A spray pipe lies on the 2 mm flange of an aluminium rail, and nozzles hold it from below. Cold water shortens the pipe, so at four of its nozzles it must slide along the rail by 0.9 mm each way, while the nozzle itself stays tight on the pipe.

Datum: the nozzle's axis. The rail has a slot there, 8.4 mm wide and 12.4 mm long along the pipe. The nozzle is an M6 hollow screw with an 11 mm hexagon, which tightens upward into the pipe. The pipe's underside is flat over 10 mm of width. Water at 3 bar pushes the nozzle out with only 8 N, so its tightening sets the load.

The place is always wet, outdoors. Four per robot make 1,600 a year.

If the nozzle's hexagon closed on the rail, it would clamp the pipe there. The tightening force has to bypass the flange, so I put a short sleeve in the slot, between hexagon and pipe.

Its length is the one size that matters. At 2.3 mm it is 0.3 mm longer than the flange is thick. The nozzle can be pulled up hard on the sleeve, and the rail stays free between pipe and hexagon.

The outside is 8 mm, which leaves 0.4 mm across the slot and 2.2 mm each way along it, more than twice the movement. It also stays within the pipe's flat. The 6.2 mm bore passes the M6 thread.

I choose 303 stainless because the bush is always wet and takes the full clamping force on a narrow ring. It also turns well. The bush is turned, drilled and parted to length from bar, then tumbled so that no burr scratches the slot.

CAD program (FreeCAD, mm):

```python
"""Nozzle bush. Longer than the rail's flange is thick, so that a nozzle grips the pipe and leaves the rail free."""

import FreeCAD as App
import Part
from FreeCAD import Vector

BUSH_D = 8
BUSH_BORE = 6.2
BUSH_L = 2.3


def disc(d, z0, z1):
    """Cylinder about z, given by diameter, from and to."""
    return Part.makeCylinder(d / 2, z1 - z0, Vector(0, 0, z0))


outside = BUSH_D
bore = BUSH_BORE
z0 = 0
z1 = BUSH_L

result = disc(outside, z0, z1).cut(disc(bore, z0, z1))
Part.show(result)
```
